- Job: lead one edge of a plug-in circuit card into its socket, inside a mains power unit. One shape must serve the left and right edges.
- Datum: the axis of the front fixing screw, at the wall's inner face; x toward the card, y into the unit, z up, in mm.
- Card: 1.6 thick, mid-plane at z 0, edge at x 6.3. It slides in along y to a socket at y 107.
- Front fixing: a 2.9 × 9.5 tapping screw through the 1 mm wall.
- Rear fixing: an M3 screw, vertical, at x 0, y 113, into a post under a control board. The board's top is at z -3.
- With the card out, the wall's opening runs from z -6.9 to 13.1. A 12 mm finger, 80 long, must not get past the guide to the mains beside it. The floor is at z -23.6 and the cover at z 18.4.
- Up to 40 °C, dry; flame-retardant.
- 10,000 a year.

Ten thousand a year and a long groove point to injection moulding, in flame-retardant PA6. I make the shape symmetrical about the card's plane, so turning it over gives the other side.

The groove is 2 mm wide for the 1.6 mm card. Its floor is at x 6, which leaves 0.3 mm beside the edge, and its lips hold 2.2 mm of the card. The mouth opens to 3.6 mm and narrows over the first 4 mm, so the card finds its way in.

A shield 1.8 mm thick, 90 mm long and 26 mm high runs beside the rail. It leaves 10.6 mm to the floor and 5.4 mm to the cover, too little for the finger.

At the front a 10 mm boss with a 2.4 mm pilot hole takes the tapping screw. At the rear the M3 screw stands in a slot with 2 mm of float, which absorbs moulding shrinkage and the position of the post. A 2 mm web joins both bosses to the rail. Apart from the web's 2 mm edge, faces along the mould's opening have 0.6° of draft.

CAD program (CadQuery, mm):

```python
"""Card guide."""

import cadquery as cq

GUIDE_H, GUIDE_L, GROOVE_W, GUIDE_BOSS, GUIDE_PILOT = 6, 113, 2, 10, 2.4
GUIDE_FLOAT, DRAFT = 2, 0.6  # the rear screw stands in a slot
RAIL_X, GROOVE_X, LIP_X = 4, 6, 8.5  # from the screws toward the card
SHIELD_T, SHIELD_L, SHIELD_H = 1.8, 90, 26  # keeps a finger in the open bay from the mains
BOARD_HOLE = 3.2


def card_groove():
    """Seen from the card, with a funnel at its mouth."""
    return (
        cq.Workplane("YZ", origin=(GROOVE_X, 0, 0))
        .polyline(
            [
                (-1, -GROOVE_W),
                (4, -GROOVE_W / 2),
                (GUIDE_L + 4, -GROOVE_W / 2),
                (GUIDE_L + 4, GROOVE_W / 2),
                (4, GROOVE_W / 2),
                (-1, GROOVE_W),
            ]
        )
        .close()
        .extrude(LIP_X - GROOVE_X)
    )


guide = (
    cq.Workplane("XY")
    .moveTo(RAIL_X, 0)
    .rect(LIP_X - RAIL_X, GUIDE_L + 3, centered=False)
    .moveTo(0, 0)
    .rect(GUIDE_H, GUIDE_BOSS, centered=(True, False))
    .moveTo(0, GUIDE_L)
    .slot2D(GUIDE_FLOAT + GUIDE_H, GUIDE_H, 90)
    .extrude(GUIDE_H / 2, both=True, taper=DRAFT)
)

shield = (
    cq.Workplane("XY")
    .moveTo(RAIL_X, 0)
    .rect(SHIELD_T, SHIELD_L, centered=False)
    .extrude(SHIELD_H / 2, both=True, taper=DRAFT)
)

# web between bosses and rail
web = cq.Workplane("XY", origin=(0, 0.5, 0)).box(
    RAIL_X + 0.5, GUIDE_L - 0.5, 2, centered=(False, False, True)
)

board_slot = (
    cq.Workplane("XY")
    .moveTo(0, GUIDE_L)
    .slot2D(GUIDE_FLOAT + BOARD_HOLE, BOARD_HOLE, 90)
    .extrude(GUIDE_H / 2, both=True, taper=-DRAFT)
)

pilot = cq.Workplane("ZX").circle(GUIDE_PILOT / 2).extrude(GUIDE_BOSS, taper=DRAFT)

result = guide.union(shield).union(web).cut(card_groove()).cut(board_slot).cut(pilot)
```
